The left half of a humanoid robot's back cover, from waist to neck. Datum: midway between the hip roll axes; x left, y back, z up, in mm.

- Follows the body's skin, which reaches y = 116 at z = 469. Leaves 0.6 mm seams to chest, shoulder, flank and right half.
- M4 screws from behind into the frame: (146, 14, 492), (58, 70, 300), (58, 70, 430).
- Battery door: edges at x = 51, z = 248 and 464. Its M3 screws need threads at (40, 102, 257) and (40, 102, 455).
- Emergency stop button, 22.5 mm panel hole, at x = 84, z = 554. A palm must find and hit it.
- Clears a 237 mm round neck collar centred at y = −62, and a lifting eye at (132, −40) above z = 582.
- Lets in air for a 40 mm fan.
- Dry outdoor use, 50 a year.

A double-curved shell with deep screw points would need a costly mould, and 50 a year does not repay one. Powder-printed PA12 needs no tool and lets everything grow from a 2 mm skin.

The frame lies well inside the skin, so each M4 screw sits at the bottom of a printed well 11.8 mm across, with 3 mm under its head. This keeps the back free of projecting screws. Two lugs reach under the battery door's edge and take heat-set M3 inserts.

The back slopes forward at button height, so a flush button would tip upward. A 42 mm boss gives it an upright face at y = 104, clear of the skin. The boss is bored 37 mm from inside for the ring nut and leaves a 3 mm panel.

Seven slots, 44 × 4 mm, admit about 12 cm² of air. The lifting eye passes through a 44 mm hole, which overlaps the neck opening by 7 mm and so is open on that side. The shell is painted after printing.

The part in CadQuery (millimetres):

```python
"""Rear cover left."""

import math
import cadquery as cq


def both(points):
    """The points, then their mirror images in reverse order: the other half of an outline or pattern."""
    return [*points, *((-p[0], *p[1:]) for p in reversed(points) if p[0])]


def grid(us, vs):
    return [(u, v) for u in us for v in vs]


SPINE_Y = -40
SHOULDER_Z = 492
NECK_Y = -62
CLEARANCE = {2.5: 2.9, 3: 3.4, 4: 4.5, 5: 5.5, 6: 6.6, 8: 9}  # ISO 273
COUNTERBORE = {2.5: 5.2, 3: 6.2, 4: 7.8, 5: 9.5, 6: 11, 8: 14}
SIDE_PLATE = (53, 63)
BEAM = 8
BEAM_GAP = 46
REAR_BEAM = SPINE_Y + BEAM_GAP + BEAM
TORSO_BACK = 70
SIDE_MID = sum(SIDE_PLATE) / 2
EYE_X, EYE_TOP = 132, 582
WALL, SEAM, LUG = 2, 0.6, 7
TORSO_ROWS = [(166, (75, -142), (156, -121), (163, -70), (158, 70), (110, 100)),
              (204, (79, -143), (162, -132), (170, -72), (165, 77), (114, 106)),
              (224, (80, -145), (170, -139), (178, -72), (168, 80), (115, 108)),
              (283, (70, -170), (168, -146), (180, -78), (172, 85), (120, 112)),
              (345, (85, -184), (178, -152), (186, -85), (180, 88), (125, 116)),
              (396, (100, -188), (200, -164), (206, -90), (188, 85), (130, 118)),
              (469, (110, -195), (208, -178), (214, -100), (204, 75), (140, 116)),
              (548, (110, -162), (206, -142), (212, -90), (206, 55), (140, 100)),
              (586, (108, -136), (202, -120), (208, -78), (204, 36), (136, 76)),
              (604, (100, -98), (184, -88), (196, -58), (194, 18), (130, 48))]
CHEST_SEAM_Y = -108
SURROUND_X = 150
REAR_Z = 228
SURROUND_EDGE = [(-220, 346), (-220, 396), (-153, 396), (-166, 469), (CHEST_SEAM_Y + SEAM, 583), (26, 590), (66, 520), (80, 400), (80, 281), (-108, 281), (-108, 346)]
FLANK_BACK = 80
NECK_HOLE = 238
COLLAR_Z = 547
# Screws along y: where the tapped piece begins, points in (x, z), thread, grip from there to the underside of the head
REAR_BOLTS = (REAR_BEAM, [(146, SHOULDER_Z)], 4, 3)
REAR_LOW_BOLTS = (TORSO_BACK, grid([SIDE_MID], (300, 430)), 4, 3)
DOOR = ((-51, 51), (248, 464))
DOOR_BOLTS = (102, grid([40], (DOOR[1][0] + 9, DOOR[1][1] - 9)), 3, 3)
STOP_AT, STOP_Y, STOP_PANEL = (84, 554), 104, 3


def discs(d, points):
    return cq.Sketch().push(points).circle(d / 2)


def rect(middle, width, height, radius):
    return cq.Sketch().push([middle]).rect(width, height).reset().vertices().fillet(radius)


def prism(a, b, sketch):
    """A sketch in x and z, extruded from y = a to y = b."""
    return cq.Workplane("XZ", origin=(0, a, 0)).placeSketch(sketch).extrude(a - b)


def outward(points, k):
    """The step that moves both sides of an anticlockwise polygon's corner out by one."""
    a, b = (points[k] - points[k - 1]).normalized(), (points[(k + 1) % len(points)] - points[k]).normalized()
    return cq.Vector(a.y + b.y, -a.x - b.x) * (1 / (1 + a.dot(b)))


def grown(corners, by):
    points = [cq.Vector(*c) for c in corners]
    way = by * math.copysign(1, sum(points[k - 1].cross(p).z for k, p in enumerate(points)))
    return [(p + outward(points, k) * way).toTuple()[:2] for k, p in enumerate(points)]


def torso_skin(wall=0, blend=14, count=30):
    """A smooth body lofted through rows of corners, each blended; with a wall, the room inside it."""
    levels = [r[0] for r in TORSO_ROWS]
    rings = [[cq.Vector(*p) for p in both(r[1:])] for r in TORSO_ROWS]
    run = [0]
    for k in range(len(levels) - 1):
        widest = max((q - p).Length for p, q in zip(rings[k], rings[k + 1]))
        run.append(run[-1] + math.hypot(levels[k + 1] - levels[k], widest))

    def between(marks, value):
        k = max(0, min(sum(m <= value for m in marks) - 1, len(marks) - 2))
        return k, (value - marks[k]) / (marks[k + 1] - marks[k])

    def corners(level):
        k, t = between(levels, level)
        return [p + (q - p) * t for p, q in zip(rings[k], rings[k + 1])]

    ends = [run[k] + (run[k + 1] - run[k]) * t for k, t in (between(levels, levels[0] + wall), between(levels, levels[-1] - wall))]
    sections = []
    for i in range(count):
        k, t = between(run, ends[0] + (ends[1] - ends[0]) * i / (count - 1))
        level = levels[k] + (levels[k + 1] - levels[k]) * t
        points, below, above = corners(level), corners(level - 4), corners(level + 4)
        steps = [outward(points, j) for j in range(len(points))]
        points = [p - n * (wall * math.hypot(1, (b - a).dot(n.normalized()) / 8)) for p, n, a, b in zip(points, steps, below, above)]
        points = [cq.Vector(p.x, p.y, level) for p in points]
        bends = [[p + (q - p) * (0.45 * math.tanh(blend / 0.45 / (q - p).Length)) for q in (points[j - 1], points[(j + 1) % len(points)])] for j, p in enumerate(points)]
        edges = []
        for j, p in enumerate(points):
            edges.append(cq.Edge.makeLine(bends[j - 1][1], bends[j][0]))
            edges.append(cq.Edge.makeBezier([bends[j][0], p, bends[j][1]]))
        sections.append(cq.Wire.assembleEdges(edges))
    return cq.Workplane(obj=cq.Solid.makeLoft(sections))


def screw_wells(part, bolts, within, reach=130):
    """Wells from a shell's outside down to the frame, each with a screw at its bottom."""
    face, points, m, grip = bolts
    end = face + reach
    wells = prism(face, end, discs(COUNTERBORE[m] + 4, points)).intersect(within)
    return (
        part.union(wells)
        .cut(prism(face, end, discs(CLEARANCE[m], points)))
        .cut(prism(face + grip, end, discs(COUNTERBORE[m], points)))
    )


def rear_cover(mid_skin):
    part = torso_skin().cut(torso_skin(WALL))
    back = FLANK_BACK + SEAM
    edge = [(back, REAR_Z), (200, REAR_Z), (200, 620), (CHEST_SEAM_Y + SEAM, 620), (CHEST_SEAM_Y + SEAM, 560), (40, 420), (back, 380)]
    part = part.intersect(cq.Workplane("YZ", origin=(SEAM / 2, 0, 0)).polyline(edge).close().extrude(300 - SEAM / 2))

    surround_x = SURROUND_X - SEAM
    surround_zone = cq.Workplane("YZ", origin=(surround_x, 0, 0)).polyline(grown(SURROUND_EDGE, SEAM)).close().extrude(300 - surround_x)
    neck_opening = cq.Workplane("XY", origin=(0, NECK_Y, COLLAR_Z)).circle(NECK_HOLE / 2).extrude(700 - COLLAR_Z)
    eye_opening = cq.Workplane("XY", origin=(EYE_X, SPINE_Y, EYE_TOP)).circle(44 / 2).extrude(620 - EYE_TOP)
    part = part.cut(surround_zone).cut(neck_opening).cut(eye_opening)

    (left, right), (bottom, top) = DOOR
    doorway = rect(((left + right) / 2, (bottom + top) / 2), right - left + 2 * SEAM, top - bottom + 2 * SEAM, 6)
    part = part.cut(prism(0, 200, doorway))

    # Lugs that reach from the shell's inside under the door, each with the hole for a heat-set insert
    face, points, m, _ = DOOR_BOLTS
    lid = prism(face, face + 60, doorway)
    for (x, _), z in zip(points, DOOR[1]):
        lug = prism(face - LUG, face + 60, rect((x, z), 14, 32, 2))
        part = part.union(lug.intersect(mid_skin).cut(lid))
    part = part.cut(prism(face - LUG, face, discs(m + 1, points)))

    part = screw_wells(part, REAR_BOLTS, mid_skin)
    part = screw_wells(part, REAR_LOW_BOLTS, mid_skin)

    air_inlet = cq.Workplane("XZ", origin=(96, 130, 350)).rarray(1, 9, 1, 7).slot2D(44, 4).extrude(30)
    return part.cut(air_inlet)


mid_skin = torso_skin(WALL / 2)
boss = prism(60, STOP_Y, discs(42, [STOP_AT])).cut(mid_skin)

result = (
    rear_cover(mid_skin)
    .union(boss)  # a boss stands the stop button clear of the back, for a palm to hit
    .cut(prism(60, STOP_Y - STOP_PANEL, discs(37, [STOP_AT])))
    .cut(prism(40, 140, discs(22.5, [STOP_AT])))  # IEC 60947-5-1 panel hole
)
```
